- **Job:** in a bench heater for sample tubes, press a flat heater mat evenly on the underside of a heated metal tub. A patch that lifts would overheat.
- **Datum:** middle of the tub's underside; z is up, sizes in mm.
- **Pad:** silicone foam, 70 x 46 x 3, glued to this part and squeezed to 2.1 behind the 1.5 thick mat. Its three 9 mm holes surround the tub's bosses.
- **Bosses:** 7 across, 5.6 long, at (0, 0), (-20.25, 7.8) and (20.25, -7.8). The middle one already carries a sensor with a 6 mm hexagon.
- **Supports:** four columns ending at z -3.6, at (±24, ±31), for M3 screws from below with 5.6 mm heads.
- **Keep clear:** a thermal switch at (0, -32.5), down to z -17. Its 16 mm hexagon may stop at any angle.
- **Below:** glued felt insulation.
- **Heat:** the mat's foil reaches about 160 °C.
- **Weight:** low; the unit is carried daily.
- **Quantity:** 10,000 a year.

The foam needs a stiff, flat backing that stays so beside a 160 °C heater. I chose 2 mm aluminium 5052-H32, about 19 g. Steel 1 mm thick would weigh 27 g and bend nearly three times as much.

The outline is flat, so at 10,000 a year it is stamped, then tumbled to take off the burrs.

- **Middle:** 70 x 46 mm, to back the whole pad but for a sliver, 6.2 mm long and 0.5 mm deep, at the thermal switch. The 1.5 mm thick mat stays flat over so short an overhang. Three 9 mm holes pass the bosses, and the middle one also passes the sensor's hexagon, 6.9 mm across its corners.
- **Four arms:** they reach out to the columns. A full rectangle out to the screws would hit the thermal switch. Between the arms the edge stays at y -23. Left straight, it would be 0.26 mm clear of the switch's corners when the plate is centred. That is too little: the screws have 0.2 mm of play in the plate's holes and 0.2 mm in the tub's, which are 3.4 mm too, so the plate can shift 0.4 mm and would touch the switch. So this edge has a relief of 10 mm radius about the switch's middle, 0.5 mm deep, which keeps 0.36 mm clear at the worst.
- **Screw holes:** 3.4 mm, for M3. The arms are 10 mm wide with round ends, which leaves 3.3 mm of metal round each hole, over 1.5 thicknesses, so that punching does not bulge the edge.

The plate stops on the columns, so they set the foam's squeeze, not the screw torque.

CAD program (build123d, mm):

```python
"""Clamp plate. It bears on the tub's columns and squeezes the foam pad. z = 0 is the plate's underside, which lies at z -5.6 from the brief's datum."""

from build123d import *

CLEAR_D = 3.4
PITCH_X, PITCH_Y = 13.5, 15.6
BLOCK_SCREWS = [(-1.5 * PITCH_X, PITCH_Y / 2), (1.5 * PITCH_X, -PITCH_Y / 2)]
COLUMN_X = 24
COLUMN_Y = 31
COLUMNS = [(x, y) for x in (-COLUMN_X, COLUMN_X) for y in (-COLUMN_Y, COLUMN_Y)]
SENSOR_AT = (0, 0)
CUT_OUT_AT, CUT_OUT_RELIEF_R = (0, -32.5), 10  # thermal switch: 9.24 to its corners, and the plate can shift 0.4
FLOOR_BOSSES, FLOOR_BOSS_D = [*BLOCK_SCREWS, SENSOR_AT], 7
HEATER = (70, 46)
PLATE_T = 2
PLATE_ARM = 10


def heater_outline():
    with BuildSketch() as plan:
        RectangleRounded(*HEATER, 2)
        with Locations(*FLOOR_BOSSES):
            Circle(FLOOR_BOSS_D / 2 + 1, mode=Mode.SUBTRACT)
    return plan.sketch


with BuildPart() as plate:
    with BuildSketch() as plan:
        with GridLocations(2 * COLUMN_X, 0, 2, 1):
            SlotOverall(2 * COLUMN_Y + PLATE_ARM, PLATE_ARM, rotation=90)
        Rectangle(*HEATER, mode=Mode.SUBTRACT)
        add(heater_outline())
        fillet([v for v in plan.vertices() if abs(abs(v.Y) - HEATER[1] / 2) < 0.01 and abs(v.X) < 30], 1.5)
        with Locations(*COLUMNS):
            Circle(CLEAR_D / 2, mode=Mode.SUBTRACT)
        with Locations(CUT_OUT_AT):
            Circle(CUT_OUT_RELIEF_R, mode=Mode.SUBTRACT)
    extrude(amount=PLATE_T)

result = plate.part
```
